When a patrol robot is lifted, its sprung wheel arms drop, and something must catch each one. Design the support for the rubber buffer that does this. Datum is the underside of the floor plate, with y outward from the robot's centreline. The buffer is 20 mm across with an M5 stud; it stands upright at y = 137 with its base 105 mm below the floor. The arm's tail moves above it, spanning y = 117 to 157. The floor has M5 threads at y = 58 and 78, in line with the buffer. A caster sweeps to within 22 mm behind the buffer's centre. The bracket must stay 35 mm clear of the ground, which is 152 mm below the floor. The catch is worth 150 N, in wet and grit. Yearly need: 24.

The threads are inboard of the arm and the buffer is under it, so the support has to reach down and then outward. A Z-shaped strip does that with two bends.

I use 4.8 mm mild steel, laser cut, bent and powder coated, 30 mm wide. Half that width is 15 mm, which leaves 7 mm to the caster's sweep. The web stands at y = 108, so its outer face clears the arm's tail by 6 mm. The foot is tapped M5 for the buffer's stud, which saves a nut underneath, and its lower face is still about 43 mm above the ground.

The highest stress is at the outer screw hole. There 150 N × 59 mm = 8,850 Nmm acts on 24.5 × 4.76²/6 = 93 mm³, or 96 MPa. That is well below the 235 MPa yield. Two 5.5 mm holes in line take the moment as a pull on the screws.

CAD program (build123d, mm):

```python
"""Stop bracket. Here x is outward from the robot's centreline (the brief's y) and y is up from the ground, with the floor's underside at y = 152.53; z runs along the robot, from the buffer's centre."""

import math
from build123d import *

FAR = 500  # length of a through cut
T48 = 4.76
T95 = 9.53
CLEAR = {3: 3.4, 3.5: 4.2, 4: 4.5, 5: 5.5, 6: 6.6, 8: 9, 10: 11}
WHEEL_D = 200
AXLE_Z = WHEEL_D / 2
ARM_Y = 132
ARM_MID_Y = ARM_Y + T95 / 2
CASTER_H = 103
TUBE_H = 40
TUBE_Z = CASTER_H + T95
FLOOR_Z0 = TUBE_Z + TUBE_H
STOP_FOOT_Z = 2 * AXLE_Z - FLOOR_Z0
STOP_WEB_Y, STOP_SCREW_YS = 108, (58, 78)
SIDE = Plane.XZ  # holes are laid out in plan (x, z); its normal points down, to -Y


def outline(corners, grow=0):
    """A sketch through corners (u, v) or (u, v, radius), grown or shrunk all round."""
    points, turns = [Vector(corner[:2]) for corner in corners], []
    for before, point, after, corner in zip(points[-1:] + points, points, points[1:] + points, corners):
        a, b = (before - point).normalized(), (after - point).normalized()
        half, radius = math.radians(a.get_angle(b)) / 2, sum(corner[2:])
        turns.append([point + a * (radius / math.tan(half)), point + (a + b).normalized() * (radius / math.sin(half) - radius), point + b * (radius / math.tan(half))] if radius else [point])
    edges = [Edge.make_line(a[-1], b[0]) for a, b in zip(turns, turns[1:] + turns)] + [Edge.make_three_point_arc(*turn) for turn in turns if len(turn) == 3]
    with BuildSketch() as sketch:
        make_face(edges)
        if grow:
            offset(amount=grow, kind=Kind.INTERSECTION)
    return sketch.sketch


def discs(holes):
    """A sketch of round holes (u, v, diameter)."""
    with BuildSketch() as sketch:
        for u, v, d in holes:
            with Locations((u, v)):
                Circle(d / 2)
    return sketch.sketch


def pad(sketch, start, end, plane=Plane.XY, mode=Mode.ADD):
    """A sketch extruded between two levels over a plane."""
    extrude(plane.offset(start) * sketch, amount=end - start, dir=plane.z_dir, mode=mode)


def boss(d, start, end, plane=Plane.XY, at=((0, 0),), mode=Mode.ADD):
    """Cylinders between two levels over a plane."""
    pad(discs([(u, v, d) for u, v in at]), start, end, plane, mode)


def bore(d, start=-FAR, end=FAR, plane=Plane.XY, at=((0, 0),)):
    """Holes between two levels over a plane."""
    boss(d, start, end, plane, at, Mode.SUBTRACT)


def folded(mid_line, t):
    """The section of a strip of thickness t, bent at the corners (x, y) or (x, y, inside radius) of its mid-line."""
    points, radii = [Vector(p[:2]) for p in mid_line], [bend_radius(t, *p[2:]) for p in mid_line]
    ways = [(b - a).normalized() for a, b in zip(points, points[1:])]
    flanks = []
    for side in (1, -1):
        corners = []
        for point, radius, a, b in zip(points, radii, [ways[0], *ways], [*ways, ways[-1]]):
            corner = point + (a + b).rotate(Axis.Z, 90) * (side * t / 2 / (1 + a.dot(b)))
            turn = a.cross(b).Z * side
            corners.append((corner.X, corner.Y, radius + t * (turn < 0)) if turn else (corner.X, corner.Y))
        flanks += corners[::side]
    return outline(flanks)


def strip(t, width, mid_line):
    pad(folded(mid_line, t), -width / 2, width / 2)


def bend_radius(t, given=0):
    return given or round(1.25 * t, 1)


STOP_BRACKET = (T48, 30, [(STOP_SCREW_YS[0] - 10, FLOOR_Z0 - T48 / 2), (STOP_WEB_Y, FLOOR_Z0 - T48 / 2), (STOP_WEB_Y, STOP_FOOT_Z - T48 / 2), (150, STOP_FOOT_Z - T48 / 2)])

with BuildPart() as part:
    strip(*STOP_BRACKET)
    bore(CLEAR[5], plane=SIDE, at=[(y, 0) for y in STOP_SCREW_YS])
    bore(5, plane=SIDE, at=[(ARM_MID_Y, 0)])

result = part.part
```
